Inside each hollow leg of a vegetable peeler, something must take the two screws that come through from the drum. Once the leg is on the drum, nobody can reach it. Heights count from the leg's lower edge.
- Screws: M6 x 12, at 16 and 55 mm. About 4 to 5 mm of each is used up by the walls in front.
- Each screw may be pulled with 225 N in use, besides its tightening.
- The leg has an upright slot, open below and closed by a roof at 66 mm. At the mouth it is 11.2 mm wide and 6.4 mm deep; at the roof 10.05 mm wide and 5.1 mm deep.
- It must stay put, with its threads on the holes, while the leg is handled and the screws are started.
- Damp, with salt and detergent.
- Three legs a machine, 6,000 pieces a year.

One bar with both threads cannot turn with the screw and needs no second hand, which loose nuts would. Flat bar of 10 x 5 mm is a stock size and suits the slot: loose at the mouth, snug at the roof. Nothing grips a plain bar, though: even at the roof it has 0.05 mm of play in width and 0.1 mm in depth, so it can drop out of the open mouth. Both edges therefore have a chisel nick 5 mm from each end, with burrs that measure 10.3 mm across. Near the roof they bite, as the slot is 10.1 mm wide there; this grip must be tried. It is stainless 304, because the leg stands in the wet.

The bar is 61 mm long, from 5 to 66 mm. Its ends lie 11 mm beyond the hole centres, so when it is pushed up against the roof, both threads meet the leg's holes without measuring. Being alike at both ends, it cannot go in upside down.

It is sawn, then drilled and tapped M6 in a jig, and nicked last, so that the jig takes a plain bar. The 5 mm thickness gives five turns of thread, ample for 225 N, and the screw's 12 mm reach right through it. Beside each thread 2 mm of metal remains.

CAD program (FreeCAD, mm):

```python
"""Nut strip, drawn lying down: y is the height above the leg's lower edge, z the thickness."""

import FreeCAD as App
import Part
from FreeCAD import Vector

LEG_SCREWS = (16, 55)
STRIP_W = 10
STRIP_T = 5
STRIP_END = 11
STRIP_FROM, STRIP_TO = LEG_SCREWS[0] - STRIP_END, LEG_SCREWS[1] + STRIP_END  # pushed up to the leg's roof, its holes meet the leg's
NICK_END = 5  # from each end of the bar to a chisel nick in both edges
NICK_DEPTH = 0.5
BURR_W = 10.3  # across the nicks' burrs, which bite into the slot near the roof

edge = [(STRIP_W / 2, STRIP_FROM)]
for y in (STRIP_FROM + NICK_END, STRIP_TO - NICK_END):
    edge += [(STRIP_W / 2, y - 1), (BURR_W / 2, y - 0.4), (STRIP_W / 2 - NICK_DEPTH, y), (BURR_W / 2, y + 0.4), (STRIP_W / 2, y + 1)]
edge.append((STRIP_W / 2, STRIP_TO))

outline = edge + [(-x, y) for x, y in reversed(edge)]
wire = Part.makePolygon([Vector(x, y, 0) for x, y in outline + outline[:1]])
strip = Part.Face(wire).extrude(Vector(0, 0, STRIP_T))
holes = [Part.makeCylinder(3, STRIP_T + 2, Vector(0, y, -1)) for y in LEG_SCREWS]

result = strip.cut(holes)
Part.show(result)
```
